The right wall of an open cassette guides 25 wafers, 100 × 0.525 mm, by their rims alone; from its inner plane (x), front face (y) and stage (z), slot floors belong at x 8, 1.5 to 1.9 wide, from z 14.53 upward every 4.76. Against the inner plane bear a base, with M3 threads at y 24, 51.5, 80 (z 7) and 9.84×2.84 tenons 2 high at y 39, 65 (z 6.5), and a top plate, with threads at y 28.5, 90.5 (z 138) and equal tenons at y 39.5, 79.5 (z 137.5). A 5×120 stop, threaded M3 at z 26, 71, 116, has its back at x 9.1, y 74.5; 2.5 mm pins enter 3.4 deep at x 10.05, z 4.39 and 138.91; 6 mm round handle fingers, parallel to x, hook 5 mm into both ends at y 9; pushes bend it with 3.3 N m; it is baked at 200 °C and washed; 300 yearly.

Slot height matters more here than strength, so the wall is milled from 6061-T6 plate, with the edge on the stage as datum, and hard anodised. The slots run right through for a straight cut. Their flanks slope 6 degrees from a 1.7 mm floor, so the lower one falls away and only the rim touches. At 10 degrees hardly any rib would remain.

The wall is 13.6 mm thick, which leaves 5.6 mm behind the floors; 3.3 N m on 105 × 5.6 mm gives 6 MPa. At the mouth a bevel, tapered ribs and flared slot ends lead the wafer in.

The stop lies in a channel 5.4 mm wide and 9.1 mm deep, with 1.5 mm of metal under its sunk screw heads. Mortises of 10 × 3 mm leave the tenons 0.16 mm of play for the coat. The 3.2 mm pin holes run into the 6.5 mm finger notches, so they drain.

CAD program (CadQuery, mm):

```python
"""Right side plate."""

from math import radians, tan
import cadquery as cq

WIDTH, DEPTH, HEIGHT = 119.7, 112, 142
GAP = 87.2  # between the rib tips; the width of base and top plate over their shoulders
EDGE_BREAK = 0.3  # most edges that are broken or polished off are drawn sharp
SIDE_T, CORNER_R = 13.6, 0.8
FLANGE_T, FLANGE_L = (WIDTH - GAP) / 2, 4.5
NOTCH_W, NOTCH_DEPTH, NOTCH_Y = 6.5, 6, 9  # for a pick-up handle
BEVEL_W, BEVEL_ANGLE = 5.5, 41
BEVEL_L = BEVEL_W * tan(radians(BEVEL_ANGLE))
SLOTS, PITCH, FIRST_SLOT = 25, 4.76, 14.53
STACK_Z = FIRST_SLOT + (SLOTS - 1) * PITCH / 2
SLOT_DEPTH, FLOOR_W, FLANK_ANGLE = 8, 1.7, 6
OPENING_W = FLOOR_W + 2 * SLOT_DEPTH * tan(radians(FLANK_ANGLE))
RIB_VEE = OPENING_W / 2 + 0.2  # depth of the square vee that chamfers the ribs on both sides of a slot
FLARE_W, FLARE_X, FLARE_DEPTH, FLARE_ANGLE = 3, 7.5, 2, 30  # round mouth of each slot
LEAD_X, LEAD_ANGLE = 7.8, 45  # root line of the vee that sharpens the ribs along the bevel
PIN_SPAN_X, PIN_SPAN_Z = 107.29, 134.52
TRANSFER_HOLE_D = 3.2
PIN_X = (PIN_SPAN_X - GAP) / 2
PIN_Z = [STACK_Z - PIN_SPAN_Z / 2, STACK_Z + PIN_SPAN_Z / 2]
TOP_Y = 59.5
TOP_Z = 138
TOP_SCREWS = [-31, 31]
BASE_Y = 52
BASE_Z = 7
BASE_SCREWS = [-28, -0.5, 28]  # the middle one is offset so that the base can't go in back to front
MORTISE_L = 10
MORTISE_W = 3
MORTISE_DEPTH = 2.4
TENON_Z = -0.5  # under the row of screws, so that the base can't go in upside down
BASE_TENONS, TOP_TENONS = [-13, 13], [-20, 20]
MORTISES = [(BASE_Y + y, BASE_Z + TENON_Z) for y in BASE_TENONS] + [(TOP_Y + y, TOP_Z + TENON_Z) for y in TOP_TENONS]
STOP_W = 5
STOP_Y = 74.5
CHANNEL_DEPTH = 9.1
CHANNEL_L = 126
CHANNEL_W = STOP_W + 0.4  # room for the coat on both
STOP_SCREWS = [-45, 0, 45]
CLEARANCE_D, CBORE_D, CBORE_MOUTH_D, CBORE_DEPTH = 3.4, 6.2, 6.6, 3
FRAME_PLACES = [(BASE_Y + y, BASE_Z) for y in BASE_SCREWS] + [(TOP_Y + y, TOP_Z) for y in TOP_SCREWS]
STOP_PLACES = [(STOP_Y, HEIGHT / 2 + z) for z in STOP_SCREWS]
front_hole_d = TRANSFER_HOLE_D
front_hole_depth = NOTCH_Y

front = cq.Workplane("ZX", origin=(0, 0, STACK_Z))
lead = cq.Plane(origin=(LEAD_X, 0, STACK_Z), xDir=(0, 0, 1), normal=(1, -tan(radians(LEAD_ANGLE)), 0))

# plate with its two handling notches
plate = (
    cq.Workplane("YZ")
    .box(DEPTH, HEIGHT, FLANGE_T, centered=False)
    .pushPoints([(NOTCH_Y, 0), (NOTCH_Y, HEIGHT)])
    .slot2D(2 * NOTCH_DEPTH, NOTCH_W, 90)
    .cutBlind(FLANGE_T)
    .edges("|X and (<Z or >Z)")
    .fillet(CORNER_R)
)
# outer face, set back behind the front flange
plate = (
    plate.cut(cq.Workplane().box(FLANGE_T, DEPTH, HEIGHT, centered=False).translate((SIDE_T, FLANGE_L, 0)))
    .faces(">X")
    .edges()
    .chamfer(EDGE_BREAK)
)
# channel for the wafer stop
plate = (
    plate.pushPoints([(STOP_Y, HEIGHT / 2)])
    .slot2D(CHANNEL_L, CHANNEL_W, 90)
    .cutBlind(CHANNEL_DEPTH)
)
# mortises for base and top plate
plate = (
    plate.pushPoints(MORTISES)
    .slot2D(MORTISE_L, MORTISE_W)
    .cutBlind(MORTISE_DEPTH)
    .faces("<X")
    .edges(cq.selectors.BoxSelector((-1, 2 * NOTCH_Y, 1), (1, DEPTH - 1, HEIGHT - 1)))
    .chamfer(EDGE_BREAK)
)
# bevel at the mouth
plate = plate.cut(cq.Workplane().polyline([(0, 0), (BEVEL_W, 0), (0, BEVEL_L)]).close().extrude(HEIGHT))
# wafer slots
slots = (
    cq.Sketch()
    .rarray(PITCH, 1, SLOTS, 1)
    .polygon(
        [
            (-OPENING_W / 2, 0),
            (OPENING_W / 2, 0),
            (FLOOR_W / 2, SLOT_DEPTH),
            (-FLOOR_W / 2, SLOT_DEPTH),
            (-OPENING_W / 2, 0),
        ]
    )
    .polygon([(-RIB_VEE, 0), (RIB_VEE, 0), (0, RIB_VEE), (-RIB_VEE, 0)])
    .clean()
)
plate = plate.cut(front.placeSketch(slots).extrude(DEPTH))
# their flared mouths
plate = plate.cut(
    front.rarray(PITCH, 1, SLOTS, 1)
    .slot2D(2 * FLARE_X + FLARE_W, FLARE_W, 90)
    .extrude(FLARE_DEPTH, taper=FLARE_ANGLE)
)
# lead-in on the ribs
vees = (
    cq.Sketch()
    .rarray(PITCH, 1, SLOTS, 1)
    .polygon([(0, 0), (PITCH, PITCH), (-PITCH, PITCH), (0, 0)])
    .clean()
)
plate = plate.cut(cq.Workplane(lead).placeSketch(vees).extrude(-2 * LEAD_X))
# screw holes, and holes for the transfer pins
plate = (
    plate.copyWorkplane(cq.Workplane("YZ", origin=(SIDE_T, 0, 0)))
    .pushPoints(FRAME_PLACES + STOP_PLACES)
    .cboreHole(CLEARANCE_D, CBORE_D, CBORE_DEPTH)
    .pushPoints(FRAME_PLACES + STOP_PLACES)
    .cskHole(CLEARANCE_D, CBORE_MOUTH_D, 90)
    .copyWorkplane(cq.Workplane("XZ"))
    .pushPoints([(PIN_X, z) for z in PIN_Z])
    .hole(front_hole_d, front_hole_depth)
)

result = plate
```
